Two of these hinge a prosthetic hand to its forearm shell, one on each side of the wrist. Distances run outward from the skin-side face of the shell's ear.
- Shell's ear, 0 to 5.1 mm: a flat-sided seat 5.9 mm across. Its other width is 8.5 mm for the first 2.6 mm, then 7 mm. The pin must not turn here, or stand proud toward the skin.
- Hand's ear, 5.5 to 9.8 mm: a round 7 mm bore that turns on the pin.
- Cap, pressed on from outside: its hole narrows to a round 6.3 mm eye from 13.8 to 15.6 mm, then opens into an 11 mm recess. The pin must hold the cap without tools or glue, and end by 18 mm.
- Load at the hand's ear: 100 N along the forearm with 75 N across it, 125 N together.
- Yearly need: 20.

The load belongs on solid material and the snap on springy legs, so I separate them along the length. The first 8 mm are solid, and 2.5 mm of that lies in the hand's ear. The shank is 6.6 mm with 0.5 mm off each side, about 32 mm², so 125 N shears it at 4 MPa.

Beyond that a slit 9.4 mm long makes two legs. They taper to a 6 mm neck so that they bend evenly. The barbs are 7 mm across: they pass the hand's bore, close by 0.7 mm to go through the eye, and spring out with 0.3 mm of end play.

It is PLA, printed lying on one of its flats, so the beads run along the legs. The same flats and the 8.2 mm head key it in the seat.

The model, in FreeCAD:

```python
"""Wrist pin."""

import FreeCAD as App
import Part
from FreeCAD import Vector

WRIST_BORE = 7
PIN_PLAY = 0.4
PIN_FLAT = 0.5             # off each side: the pin lies on the bed, and bears in its seat, on these flats
HEAD_OVER = 1.2
BARB_LAND = 0.3
WRIST_FIT = dict(bore=WRIST_BORE, barbs=WRIST_BORE, neck=6, nose=1.5,
                 waist=(7.6, 3.9), slit=(9.4, 3, 3.6))   # the legs taper from the palm's ear on, and bend evenly
WRIST_PIN = (17.4, 2.6, WRIST_FIT)
FAR = 60                   # cuts run out so far


def snap_pin(length, head, fit):
    """A pin along +Y from its keyed head. Its barbs pass the running bore, and spring out behind the last, narrower eye.

    The neck is round, as is the eye under its cap.
    """
    bore, nose, barb, neck = fit["bore"], fit["nose"], fit["barbs"] / 2, fit["neck"] / 2
    leg, root, mouth = fit["slit"]
    radius = (bore - PIN_PLAY) / 2
    thick, shoulder = 2 * (radius - PIN_FLAT), length - nose
    taper, waist = (length - back for back in fit["waist"])

    # Shank and barbs
    profile = [(0, 0), (radius, 0), (radius, taper), (neck, waist), (neck, shoulder), (barb, shoulder),
               (barb, shoulder + BARB_LAND), (neck, length), (0, length), (0, 0)]
    wire = Part.makePolygon([Vector(0, y, r) for r, y in profile])
    part = Part.Face(wire).revolve(Vector(0, 0, 0), Vector(0, 1, 0), 360)

    # oval barbs pass the round eye as the legs close
    center = Vector(0, shoulder, 0)
    ellipse = Part.Ellipse(center + Vector(barb + 0.05, 0, 0), center + Vector(0, 0, neck + 0.05), center)
    oval = Part.Face(Part.Wire(ellipse.toShape())).extrude(Vector(0, nose, 0))
    part = part.cut(Part.makeCylinder(bore, nose, center, Vector(0, 1, 0)).cut(oval))
    part = part.common(Part.makeBox(FAR, 2 * FAR, thick, Vector(-FAR / 2, -FAR, -thick / 2)))

    # Head and slit
    width = bore + HEAD_OVER
    key = Part.makeBox(width, head, thick, Vector(-width / 2, 0, -thick / 2))
    key = key.makeFillet(0.3, [e for e in key.Edges if e.BoundBox.ZLength > thick / 2])
    part = part.fuse(key).removeSplitter()

    y = length - leg + root / 2
    end = Part.Arc(Vector(-root / 2, y, -thick), Vector(0, y - root / 2, -thick), Vector(root / 2, y, -thick))
    sides = Part.makePolygon([Vector(root / 2, y, -thick), Vector(mouth / 2, length, -thick),
                              Vector(-mouth / 2, length, -thick), Vector(-root / 2, y, -thick)])
    slit = Part.Face(Part.Wire([end.toShape()] + sides.Edges)).extrude(Vector(0, 0, 2 * thick))
    return part.cut(slit).removeSplitter()


result = snap_pin(*WRIST_PIN)
Part.show(result)
```
